Two of these screws hold the sheet-steel lid of a rack panel, and installers turn them by hand or with a flat screwdriver. The seat is the lid's outer face, which slopes at 20 degrees; the lid is 0.8 mm thick with a 4 mm hole. Directly below it is an M3 thread 2.8 mm deep. Nothing may rise more than 9.9 mm vertically above the centre of the seat, because the next unit in the rack begins there, and the lid's edge is 7.3 mm to one side. The screw also bonds the lid to earth, indoors at -10 to 60 °C. The panels take 60,000 a year.

At 60,000 a year the screw is cold headed from C10C steel, which wastes no bar. It is then slotted, knurled, thread rolled and nickel plated, so that it keeps a conducting surface.

The height limit governs the shape. The head is 8.5 mm in diameter and 5.7 mm high, on a shoulder 3.3 mm high that lifts it clear of the sheet for the fingers. On the 20-degree slope the uphill edge of the head is the highest point, and with its 1.2 mm rounding it reaches 9.6 mm.

The shoulder is 5.5 mm in diameter, so it bears on a 0.75 mm rim around the 4 mm hole and clamps the lid directly. Below it are 5 mm of M3: 0.8 mm passes the lid, 2.8 mm fills the thread and 1.4 mm comes out beyond. A slot 1 mm wide and 1.4 mm deep takes the screwdriver.

The part in CadQuery (millimetres):

```python
"""Thumb screw."""

import cadquery as cq

thumb_head, thumb_shoulder, thumb_crown, slot_w, slot_depth = (8.5, 5.7), (5.5, 3.3), 1.2, 1, 1.4
thumb_thread = (3, 5)

(head_d, head_h), (neck_d, neck_h), (d, length) = thumb_head, thumb_shoulder, thumb_thread

head = (
    cq.Workplane("XY", origin=(0, 0, neck_h))
    .circle(head_d / 2)
    .extrude(head_h)
    .faces(">Z").edges().fillet(thumb_crown)
    .faces("<Z").edges().fillet(0.4)
)
neck = cq.Workplane("XY").circle(neck_d / 2).extrude(neck_h)
thread = (
    cq.Workplane("XY")
    .circle(d / 2)
    .extrude(-length)
    .faces("<Z").edges().chamfer(0.3)
)
slot = cq.Workplane("XY", origin=(0, 0, neck_h + head_h)).box(head_d, slot_w, 2 * slot_depth)

result = head.union(neck).union(thread).cut(slot)
```
